Low on each side of a driverless truck, a sheet skirt must be held against knocks where there is no floor behind it. The stay ties it to the bulkhead. All positions are from the bulkhead's front face, the truck's centre line and the floor. The skirt's inner face is 407 mm from the centre line at the bulkhead and closes in by 5 degrees toward the nose; its top edge is 95 mm up. A rib 6 mm thick, centred 217 mm out, stands on the stay at that height. A castor sweeps a circle of 90 mm radius, centred 221 mm ahead and 292 mm out, and the steered drive wheel's unit sweeps 210 mm round a point 221 mm ahead on the centre line. Forty a year.

A knock pushes the skirt inward, in the plane of a flat plate, which is where a plate is stiffest. So the stay is 6 mm S235, laser cut and welded in level with the skirt's top edge.

It reaches 128 ahead of the bulkhead. The castor's circle comes back to 131, so a longer stay would enter it. The inner edge is 210 out: this puts the whole rib on the plate and keeps the front corner 20 clear of the drive unit's circle. The outer edge follows the skirt's 5 degree line for a full-length weld.

A window of 82 x 138 with 20 mm corners takes out about 0.5 kg. The frame left round it is at least 22 wide. The blank is flat and has no handed features, so it is turned over for the other side.

CAD program (CadQuery, mm):

```python
"""Skirt stay, drawn for the +y side.

The nose points to -x, the bulkhead's front face is at x = -284, and y = 0 is the truck's centre line.
The plate's underside is at z = 0, which is 89 above the floor.
"""

import math
import cadquery as cq

HOOD_REAR, HALF_WIDTH, DRAFT = -186, 425, 5  # the sides close in toward the nose
COVER_T = 4
NOSE_INSET = 5  # the nose and the skirt lie this far under the hood's outer face
LINING = NOSE_INSET + COVER_T
WALL_X = -280
WALL_T = 4
WALL_FRONT = WALL_X - WALL_T
FLOOR_T, SWING_R, CASTOR_BAY = 6, 210, (-615, -412)  # no floor where the castors swivel and rise


def window(x0, x1, y0, y1, r):
    """A cutter for an opening with round corners in the plate."""
    return (
        cq.Workplane("XY")
        .center((x0 + x1) / 2, (y0 + y1) / 2)
        .rect(abs(x1 - x0), abs(y1 - y0))
        .extrude(FLOOR_T)
        .edges("|Z")
        .fillet(r)
    )


def side_y(x, inset=0):
    """Half the body's width at x."""
    return HALF_WIDTH + (x - HOOD_REAR) * math.tan(math.radians(DRAFT)) - inset / math.cos(math.radians(DRAFT))


stay = (
    cq.Workplane("XY")
    .polyline([(CASTOR_BAY[1], SWING_R), (WALL_FRONT, SWING_R), *[(x, side_y(x, LINING)) for x in (WALL_FRONT, CASTOR_BAY[1])]])
    .close()
    .extrude(FLOOR_T)
    .cut(window(CASTOR_BAY[1] + 22, WALL_FRONT - 24, SWING_R + 28, 376, 20))
)

result = stay
```
